A robot's powered lid needs six removable pins: two hinge axles, two end stops, and two at the foot of its actuator and damper. With 60 robots a year that is 360. At hinges and stops the pin crosses two 2 mm cheeks with 31 mm between them, in reamed 6 mm holes. At the foot it crosses two 3 mm cheeks with 29.5 mm between them, which welding may leave 0.8 mm farther apart. Movement is slow, through 90 degrees at most, in damp air. The worst load is on a stop: 800 N, spread over a 28 mm wide hinge leaf, when someone pushes the open lid too far.

One length for all six places avoids mix-ups at assembly. The wider grip is the foot, 35.5 mm over its cheeks and up to 36.3 mm after welding. I put 36.4 mm between head and clip groove, so even the worst foot keeps 0.1 mm of play. The hinges, 35 mm over their cheeks, get 1.4 mm.

The shank is 5.95 mm, which slides into a reamed 6 mm hole. On a stop, 800 N over 28 mm between cheeks centred 33 mm apart gives 3.8 N m, about 185 MPa. I therefore ask for cold-drawn bar; soft 303 would be near its limit.

303 turns easily and resists damp. A 9 mm head stops the pin at one end, and a groove 4 mm in diameter takes a standard clip at the other, so the pin comes out without a press. A small chamfer leads it in.

The model, in OpenSCAD:

```openscad
// Hinge pin.

$fn = 96;

PIN_D = 6;
TAB_T = 3;
ACTUATOR_GAP = 29.5;  // room between the welded feet
PIN_FLOAT = 0.8;      // their pins' end play: eye and pins stay free if the feet stand 0.8 out
LEAD_IN = 0.5;

OVER_FEET = ACTUATOR_GAP + 2 * TAB_T;
HINGE_GRIP = OVER_FEET + PIN_FLOAT;  // one pin serves the hinge forks and the actuator's feet

// A headed pin with a groove for a DIN 6799 4 clip; the head bears at z = 0.
module clip_pin(grip) {
    shank = PIN_D / 2 - 0.025;
    groove = -grip - 0.1;

    rotate_extrude()
        polygon([
            [0, 1.5],
            [4.2, 1.5],
            [4.5, 1.2],
            [4.5, 0],
            [shank, 0],
            [shank, groove],
            [2, groove],
            [2, groove - 0.75],
            [shank, groove - 0.75],
            [shank, groove - 2],
            [shank - LEAD_IN, groove - 2.5],
            [0, groove - 2.5]
        ]);
}

clip_pin(HINGE_GRIP);
```
